- Keeps a battery pack in place on the chassis of a small wheeled robot.
- Pack: 96 mm wide, 70 mm deep, 58 mm high, 0.73 kg, all edges rounded to 4 mm. It lifts straight up by at most 56 mm, then leaves to the rear.
- Datum: the middle of the pack's footprint, on top of the chassis plate.
- Chassis: flat 4 mm steel that can be threaded from above.
- Column face: 40 mm in front of the datum. Motor parts start 44 mm behind the datum, or 34 mm behind it where they lie more than 42 mm to the side. To each side, 80 mm is free.
- Another part presses the pack down, so this one only stops it from sliding.
- Yearly need: 25.

Sliding is the only thing to stop, so a shallow tray of 2 mm aluminium sheet is enough. It is laser-cut, with four lips bent up.

The lips stand 0.5 mm off the pack all round and are 16 mm high, which the pack clears early in its 56 mm lift. Their inside bend radius is 2 mm, less than the pack's 4 mm edges, so the pack sits flat.

Front and rear are tight: the front lip's outside is 37.5 mm from the middle, 2.5 mm short of the column. The screws therefore go to the sides, on four ears with 3.4 mm holes at ±57 by ±26 mm, where a driver reaches them beside the lips.

The side lips are only 34 mm long. That leaves 3 mm between each lip and the ears next to it, so the bends run free without tearing into them.

CAD program (CadQuery, mm):

```python
"""Battery tray."""

import cadquery as cq

SHEET = 2
BATTERY = (96, 70, 58)
BATTERY_PLAY = 0.5
TRAY_FLOOR, TRAY_LIP, TRAY_LIPS, TRAY_EAR = (90, 64), 16, (34, 72), 12  # the lips' lengths: at the sides, at front and rear
TRAY_SCREWS = [(x, y) for x in (-57, 57) for y in (-26, 26)]

t = SHEET


def tray_floor():
    ears = (
        cq.Workplane("XY")
        .pushPoints([(0, y) for x, y in TRAY_SCREWS if x > 0])
        .slot2D(2 * TRAY_SCREWS[-1][0] + TRAY_EAR, TRAY_EAR)
        .extrude(t)
    )
    return cq.Workplane("XY").rect(*TRAY_FLOOR).extrude(t).union(ears)


tray = tray_floor()
for plane, size, length in (("XZ", BATTERY[0], TRAY_LIPS[0]), ("YZ", BATTERY[1], TRAY_LIPS[1])):
    half = size / 2 + BATTERY_PLAY
    lips = (
        cq.Workplane(plane)
        .moveTo(half + t, TRAY_LIP)
        .lineTo(half + t, 2 * t)
        .tangentArcPoint((half - t, 0), relative=False)
        .lineTo(-half + t, 0)
        .tangentArcPoint((-half - t, 2 * t), relative=False)
        .lineTo(-half - t, TRAY_LIP)
        .lineTo(-half, TRAY_LIP)
        .lineTo(-half, 2 * t)
        .tangentArcPoint((-half + t, t), relative=False)
        .lineTo(half - t, t)
        .tangentArcPoint((half, 2 * t), relative=False)
        .lineTo(half, TRAY_LIP)
        .close()
        .extrude(length / 2, both=True)
    )
    tray = tray.union(lips)

screws = cq.Workplane("XY").pushPoints(TRAY_SCREWS).circle(3.4 / 2).extrude(t)
result = tray.cut(screws)
```
